- One of four posts under a drone, from which a camera or drop carrier hangs.
- Datum: underside of a 2 mm laminate plate, z up.
- Held from above by an M3 × 8 screw through the plate.
- The carrier comes up from below and is fixed by an M3 screw into the post's lower end.
- Between plate and carrier there must be room for screw heads 1.4 high and a locating pin that stands 6 mm out of the plate.
- All four posts share 19.2 N; at full thrust that grows 2.6 times. Allow for one post taking all of it.
- Outdoors. 1,600 a year.

One post alone may see 19.2 × 2.6 = 50 N, which is little; the laminate above it is what needs care. So the post ends in a flange 12 mm across that spreads clamping and side load over the plate.

It is 14.5 long, which clears the 6 mm pin and the screw heads. An M3 thread runs right through: the upper screw uses 6 mm of it and the rest is left for the carrier's. The lower end is 7.5 across, with a 0.5 chamfer.

Between z = -11.5 and -4 the post is waisted to 6 mm. The wall round the thread is 1.5 there, and 50 N over 21 mm² is about 2 MPa. Everything is coaxial, so I turn, tap and part it off from 6061 bar in one chucking, and anodise it.

The model, in OpenSCAD:

```openscad
// Payload post.

$fn = 96;

BREAK = 0.5;  // lead-in chamfers and broken edges
POST_H = 14.5;
POST_D = 6;
POST_FLANGE_D = 12;
POST_END_D = 7.5;
POST_GROOVE = [-11.5, -4];

// A round piece about Z; profile: [place along the axis, diameter] all round its half section.
module turned(profile) {
    rotate_extrude()
        polygon([for (p = profile) [p[1] / 2, p[0]]]);
}

POST_OUTSIDE = [
    [-POST_H, POST_END_D - 1],
    [-POST_H + BREAK, POST_END_D],
    [POST_GROOVE[0], POST_END_D],
    [POST_GROOVE[0], POST_D],
    [POST_GROOVE[1], POST_D],
    [POST_GROOVE[1], POST_END_D],
    [-1, POST_FLANGE_D],
    [0, POST_FLANGE_D]
];

turned(concat([[-POST_H, 3]], POST_OUTSIDE, [[0, 3]]));
```
